A gripper's pitch joint needs its pivot. The same piece has to squeeze the joint tight once the angle is set.

The swinging link is an aluminium cheek 10 mm thick, with a 17 mm bore in a round end of 20 mm diameter. One side of it lies against the arm's head. The head has a recess in line with the bore, 17 mm in diameter and 1.5 mm deep. Two M5 screws, 9 mm apart, come through the head from its far side and reach to 9.9 mm beyond the face where link and head meet. They pull with 5 kN each and are retightened at every change of mould.

On the link's other side there is 5 mm of room before a fixed bar. The locked joint must hold 2.7 Nm, and the pivot itself must not turn with the link. 1,500 are needed each year.

One turned piece does both jobs: a plain shank as the pivot, and a flange that presses on the link.

The shank is 16.92 mm in diameter and 11 mm long. It passes through the 10 mm link and enters the recess by 1 mm, leaving 0.5 mm below. If it bottomed there, the screws would no longer squeeze the link.

The flange is 20 mm across, like the link's end, and 2 mm thick, which leaves 3 mm to the bar. Ten kilonewtons shear it with 10,000 / (π × 17 × 2) = 94 MPa. That load and the often-used threads call for steel, here 42CrMo4, zinc plated. Friction on the link's two faces holds 10 kN × 0.12 × 9.3 mm × 2 = 22 Nm.

Two screws off the centre also keep the bush from turning. Their threads run right through, so each screw has 10.9 mm of engagement.

The part in FreeCAD (millimetres):

```python
"""Elbow bush. z = 0 is the flange's face on the link, 10 mm from the face where link and head meet; the shank points to +z, into the head."""

import FreeCAD as App
import Part
from FreeCAD import Vector

SLIP = 0.08  # running clearance, off the plated shank's diameter
EDGE = 0.3  # broken edges and lead-ins
ELBOW_PITCH = 9
PILOT_DEPTH = 1.5
LINK_W, LINK_T = 20, 10
BUSH_D, BUSH_GAP = 17, 0.5
FLANGE_T = 2
BUSH_L = LINK_T + PILOT_DEPTH - BUSH_GAP

r, flange = (BUSH_D - SLIP) / 2, LINK_W / 2
points = [(0, -FLANGE_T), (flange - EDGE, -FLANGE_T), (flange, EDGE - FLANGE_T), (flange, -EDGE), (flange - EDGE, 0), (r, 0),
          (r, BUSH_L - EDGE), (r - EDGE, BUSH_L), (0, BUSH_L), (0, -FLANGE_T)]
profile = Part.Face(Part.makePolygon([Vector(x, 0, z) for x, z in points]))
bush = profile.revolve(Vector(0, 0, 0), Vector(0, 0, 1), 360)
for x in (-ELBOW_PITCH / 2, ELBOW_PITCH / 2):
    bush = bush.cut(Part.makeCylinder(2.5, BUSH_L + FLANGE_T + 2, Vector(x, 0, -FLANGE_T - 1)))

result = bush
Part.show(result)
```
